Two identical pumps in a pool robot each need a rotor that moves about 2 L/s away from the motor at 3,200 rpm, turning anticlockwise as seen from the shaft's tip. The shaft is 5 mm across with a flat 2 mm from its axis; measured from the motor's face, the tip lies at 26 mm and is tapped M3, and the last 1.6 mm before it taper to 3.8 mm across. The rotor runs in a duct of 56.2 mm bore, between screw heads that end at 16.2 mm and fixed vanes that begin at 30.5 mm; within 10 mm of the shaft's axis it may start at 14.5 mm. The motor gives 65 mN·m, and 200 mN·m when jammed by debris. The water is chlorinated and carries fine grit; 60,000 a year.

At 55 mm the rotor clears the duct by 0.6 mm. With 25 mm of pitch it would move 25 mm × 53 rev/s × 22.6 cm² = 3.0 L/s without slip, which leaves a third for losses.

PP-GF30 takes up next to no water and is stiff enough to hold the tip clearance. It is injection moulded.

Three left-hand blades, 1.9 mm thick along the shaft, each sweep 96° of the 120° available. Seen along the shaft they never overlap, so a two-part mould forms them without slides. Its parting climbs each blade and slopes down to the next. The hub's surface tapers both ways from that line.

The hub is 12 mm across and runs from 15 mm to 28 mm. Its bore has a flat that carries the torque. Jammed, 200 mN·m at about 1 mm of lever press with 200 N on half the flat, 1.5 × 9.4 mm up to the shaft's taper, which would be some 14 MPa if it bore evenly. But the bore's draft leaves 0.12 mm over the flat at the mouth and 0.03 mm at the taper, so the deep end bears first. At about 60 MPa, where PP-GF30 yields, 200 mN·m / (60 MPa × 1.5 mm × 0.75 mm) = 3 mm of length carry the torque. The draft over that length is 0.03 mm, so a jam dents the hub's flat by some hundredths of a millimetre, and it holds. A 3.2 mm hole in the end lets an M3 screw clamp the hub onto the shaft's tip. Between that hole and the tip's 3.8 mm lies a ring of only 3.3 mm², which yields at about 200 N. So the screw is secured with thread lock and tightened by no more than 0.1 N·m beyond its drag, which gives about 170 N; the thrust presses the hub onto the tip as well.

The part in CadQuery (millimetres):

```python
"""Impeller."""

import math
import cadquery as cq

SHAFT_D, SHAFT_L, SHAFT_FLAT = 5, 26, 2
IMPELLER_D, HUB_D, HUB_Z, HUB_L, BLADES, BLADE_SWEEP, BLADE_PITCH, BLADE_T = 55, 12, 15, 13, 3, 96, 25, 1.9  # about 7200 L/h and 3 N of thrust at 3200 rpm


def lean(height, degrees=1.0):
    """How far a drafted face moves over that height."""
    return abs(height) * math.tan(math.radians(degrees))


def peg(at, d, h, draft=0.6):
    """A boss: d across at its start, narrowing over h upward (downward, if h is negative)."""
    return cq.Solid.makeCone(d / 2, d / 2 - lean(h, draft), abs(h), cq.Vector(*at), cq.Vector(0, 0, math.copysign(1, h)))


BLADE_Z = HUB_Z + HUB_L - BLADE_PITCH * BLADE_SWEEP / 360 - BLADE_T / 2 - 0.3  # middle of a blade's leading edge


def turned(shape, angle):
    """The shape turned about the shaft's axis."""
    return shape.rotate(cq.Vector(0, 0, 0), cq.Vector(0, 0, 1), angle)


def helicoid(inner, outer, below, above, first=0.0, last=BLADE_SWEEP, fall=0.0):
    """A piece of left-hand screw between two radii and two angles, from below to above a blade's middle surface; with fall it ends so much lower."""
    sections = []
    for k in range(9):
        angle = first + (last - first) * k / 8
        z = BLADE_Z + BLADE_PITCH * angle / 360 - fall * k / 8
        corners = [(inner, 0, z - below), (outer, 0, z - below), (outer, 0, z + above), (inner, 0, z + above)]
        wire = cq.Wire.makePolygon([cq.Vector(*p) for p in corners], close=True)
        sections.append(turned(wire, -angle))
    return cq.Solid.makeLoft(sections)


def under_blades(inner, outer, above=0.0, past=1.5):
    """What lies under the impeller's parting, which rises along each blade and slopes down from its upper edge to the next blade's lower one."""
    rising = helicoid(inner, outer, 20, above, -past, BLADE_SWEEP + past)
    falling = helicoid(inner, outer, 20, above, BLADE_SWEEP + past, 360 / BLADES - past, BLADE_PITCH / BLADES)
    return [turned(part, 360 * k / BLADES) for k in range(BLADES) for part in (rising, falling)]


blade = helicoid(HUB_D / 2 - 1, IMPELLER_D / 2, BLADE_T / 2, BLADE_T / 2)

# The hub narrows upward, but downward under the blades, where the other half of the mould forms it
impeller = cq.Workplane(obj=peg((0, 0, HUB_Z), HUB_D + 0.5, HUB_L, 0.7))
for part in under_blades(HUB_D / 2 - 2, HUB_D / 2 + 2):
    impeller = impeller.cut(cq.Workplane(obj=part))
impeller = impeller.union(cq.Workplane(obj=peg((0, 0, HUB_Z + HUB_L), HUB_D, -HUB_L, 0.7)))
for k in range(BLADES):
    impeller = impeller.union(cq.Workplane(obj=turned(blade, 360 * k / BLADES)))

# takes the 5 mm shaft with its flat
bore_r, flat_y = SHAFT_D / 2 + 0.12, SHAFT_FLAT + 0.12
flat_x = math.sqrt(bore_r**2 - flat_y**2)
bore = (
    cq.Workplane("XY", origin=(0, 0, HUB_Z))
    .moveTo(-flat_x, flat_y)
    .threePointArc((0, -bore_r), (flat_x, flat_y))
    .close()
    .extrude(SHAFT_L - HUB_Z, taper=0.55)
)
top_hole = cq.Workplane("XY", origin=(0, 0, HUB_Z + HUB_L)).circle(3.2 / 2).extrude(-3)

result = impeller.cut(bore).cut(top_hole)
```
